Reagent leaves a bottle-top burette through this tube, which leads from the discharge valve to a tip that forms the drops. Measured from the glass cylinder's axis, the valve's horizontal socket reaches from 27.5 to 39.5 mm, narrows inward from 5.2 to 4.7 mm and continues a 3 mm passage; the tip joins 149 mm out and 26 mm lower, pointing straight down, and a support follows the tube between the two. With 3,000 needed a year, it carries water, ethanol, dilute hydrochloric acid and sodium hydroxide at 4 to 50 °C and up to 2.5 bar, is steamed at 121 °C for 20 minutes, and must let the user see air bubbles and clear them with little waste.

FEP bears all four reagents and the steam, and it is clear enough to show bubbles where the support lies open, at the bend. The tube is cut from extruded stock and bent warm.

Its 5 mm outside wedges in the tapered socket, which squeezes the end by up to 0.3 mm. The 3 mm bore matches the valve's passage, but the squeeze also narrows it at the end by 0.3 to 0.5 mm, which leaves a step of about 0.2 mm all round. At 2.5 bar the 1 mm wall sees only 0.25 x (2.5² + 1.5²) / (2.5² - 1.5²) = 0.53 MPa, at the bore.

A wider bore would waste reagent, because air in this tube can only leave through the tip. Now 138 mm of tube hold 138 x 7.1 = 980 mm³, about 1 ml. With a 4 mm bore it would be 1.7 ml.

The bend's radius is 21 mm, or 4.2 diameters, above the 3 diameters that I take as the limit for bending without a kink. A straight 5 mm after the bend lets the tip hang upright and gives it a square end to join.

The model, in CadQuery:

```python
"""Spout tube."""

import cadquery as cq

PORT_FLOOR = 8
SEAL_T = 1.55
NOSE = PORT_FLOOR + SEAL_T
DISCHARGE_L = 30
SPOUT_TUBE = (5, 1)
TUBE_GRIP = 12
REACH, BEND_R, DROP = 149, 21, 26
TUBE_FROM = NOSE + DISCHARGE_L - TUBE_GRIP


def spout_run(d, start):
    """A round bar along the spout's centre line, from start to the mouth."""
    path = (
        cq.Workplane("YZ")
        .moveTo(-start, 0)
        .lineTo(-REACH + BEND_R, 0)
        .tangentArcPoint((-REACH, -BEND_R), relative=False)
        .lineTo(-REACH, -DROP)
        .wire()
    )
    return cq.Workplane("XZ", origin=(0, -start, 0)).circle(d / 2).sweep(path)


tube = spout_run(SPOUT_TUBE[0], TUBE_FROM).cut(
    spout_run(SPOUT_TUBE[0] - 2 * SPOUT_TUBE[1], TUBE_FROM)
)

result = tube
```
